- The operator pulls this lever to tighten the screw that clamps a machine tool's cross rail to its column. One per machine, 40 a year.
- Seat: a 14 mm hole in the clamp screw's 36 mm head. It starts on the screw's axis and leans 28° out of the plane square to that axis, so about 20 mm of it grips.
- Hand end: a ball knob, 32 across, with an M8 thread 14 deep. Its middle lies 14 beyond its flat.
- Torque wanted at the screw: 45 N m, from a hard one-handed pull, taken as 250 N at the knob.
- The lever must stay in its seat through daily use in both directions.
- Dry workshop air, oily hands.

45 N m from 250 N needs the knob 180 mm from the screw's axis. Along a lever that leans 28°, that is 180 / cos 28° = 204 mm to the knob's middle, so the rod is 191 long up to the knob's flat.

It bends most where it leaves the screw's head: 250 N × 184 mm = 46 N m. On a 14 mm rod, with a section modulus of 270 mm³, that gives 170 N/mm², about half the yield strength of C45.

The rod is one straight cylinder, ground to 14.03. Driven into the 14 mm hole, it holds by the press fit alone and needs no thread or pin in the highly stressed root.

The outer end steps down to an M8 stud 12 long, 2 short of the knob's hole. An undercut of 6.2 at its base lets the knob seat flat on the rod's end. The lever is turned from bar, then ground for the fit.

CAD program (CadQuery, mm):

```python
"""Rail clamp lever."""

import math
import cadquery as cq

DRIVEN = 0.03


def stepped(start, steps, lead=0.8):
    """A shaft along z through steps (diameter, end), chamfered at both ends."""
    points, z = [], start
    for diameter, end in steps:
        points += [(diameter / 2, z), (diameter / 2, end)]
        z = end
    r0, r1 = points[0][0], points[-1][0]
    first = [(r0 - lead, start), (r0, start + lead)]
    last = [(r1, z - lead), (r1 - lead, z)]
    return (
        cq.Workplane("XZ")
        .polyline([(0, start), *first, *points[1:-1], *last, (0, z)])
        .close()
        .revolve(360, (0, 0), (0, 1))
    )


def knob_end(z):
    """The last steps of a lever whose ball knob seats at z."""
    return [(6.2, z + 2.5), (8, z + 12)]


RAIL_CLAMP_ARM = [(0, 0, 66), (168, 0, 156)]
arm = RAIL_CLAMP_ARM
diameter = 14

length = math.dist(*arm)
lever = stepped(-length, [(diameter + DRIVEN, 0), *knob_end(0)])

result = lever
```
